First gear on the motor of a coin hopper. It drives three planet gears at once.

- Motor shaft: 2.3 mm, knurled, standing 7.7 mm out of the motor. The gear occupies its last 5 mm, flush with the end; another part turns 0.2 mm beyond.
- Planets: acetal, 30 teeth, module 0.6, 20° pressure angle, profile shift -0.25, 5 mm wide, at a centre distance of 12.6 mm.
- Motor and gear go in together, through a 10.2 mm hole, and the assembler can't see the planets.
- Up to 4,300 rpm, 0.035 N·m at the jam cut-out, then reversed.
- No glue, no set screw. 0 to 50 °C.
- 50,000 a year.

From the centre distance, 12.6 = 0.3 × (30 + 12), the gear has 12 teeth. So few would be undercut at the root, so the profile is shifted out by 0.25, which avoids most of that and matches the planets' -0.25. The tips come to 8.7 mm and pass the 10.2 mm hole.

It is moulded in nylon 6, an unlike partner for acetal. The load is small: 0.035 N·m at a 3.6 mm radius, shared by three planets, is 3.2 N a tooth.

The bore is 2.22 mm, 0.08 mm under the shaft, and the knurl bites into it. Between bore and tooth root 1.9 mm of wall is left to hold the press fit. The gear is pressed on until the ram meets the shaft's end, which sets its position without a gauge.

At the free end the teeth are bevelled 0.7 mm at 45 degrees, which centres the gear among the unseen planets. It doesn't line the teeth up: the gear's end keeps a radius of 3.65 mm and the planets' tips reach in to 3.15 mm, so teeth can still meet end to end over 0.5 mm. The assembler then presses lightly and turns the motor a little until they drop in.

The part in CadQuery (millimetres):

```python
"""Pinion."""

from math import acos, cos, degrees, pi, radians, sin, tan
import cadquery as cq

PRESS = 0.08
MODULE = 0.6
SUN = 12
SHIFT = 0.25
BACKLASH = 0.1
FACE = 5
TOOTH_LEAD = 0.7
MOTOR_SHAFT = 2.3


def polar(r, angle):
    return r * cos(radians(angle)), r * sin(radians(angle))


def gear(teeth, shift, thinner=BACKLASH / 2, above=1, below=1.25):
    """Involute outline, 20 degrees, with round roots and a tooth on +x."""
    pitch_r, pressure = MODULE * teeth / 2, radians(20)
    base, tip, root = pitch_r * cos(pressure), pitch_r + MODULE * (above + shift), pitch_r - MODULE * (below - shift)
    involute = lambda a: tan(a) - a
    half = lambda r: degrees((pi / 2 + 2 * shift * tan(pressure) - thinner / MODULE) / teeth + involute(pressure) - involute(acos(min(base / r, 1))))
    foot = root + 0.3 * MODULE
    middle = (max(base, foot) + tip) / 2
    outline = cq.Workplane("XY").moveTo(*polar(foot, -half(foot)))
    for a in (360 * k / teeth for k in range(teeth)):
        outline = (
            outline.threePointArc(polar(middle, a - half(middle)), polar(tip, a - half(tip)))
            .lineTo(*polar(tip, a + half(tip)))
            .threePointArc(polar(middle, a + half(middle)), polar(foot, a + half(foot)))
            .threePointArc(polar(root, a + 180 / teeth), polar(foot, a + 360 / teeth - half(foot)))
        )
    return outline.close()


tip_r = MODULE * (SUN + 2 + 2 * SHIFT) / 2
lead = (
    cq.Workplane("XZ")
    .polyline([(0, -FACE), (tip_r + FACE - TOOTH_LEAD, -FACE), (tip_r - TOOTH_LEAD, 0), (0, 0)])
    .close()
    .revolve(360, (0, 0, 0), (0, 1, 0))
)

pinion = (
    gear(SUN, SHIFT)
    .extrude(-FACE)
    .intersect(lead)  # the bevel centres the gear among the planets
    .faces(">Z")
    .workplane(origin=(0, 0, 0))
    .hole(MOTOR_SHAFT - PRESS)  # pressed on until the ram meets the shaft's end
)

result = pinion
```
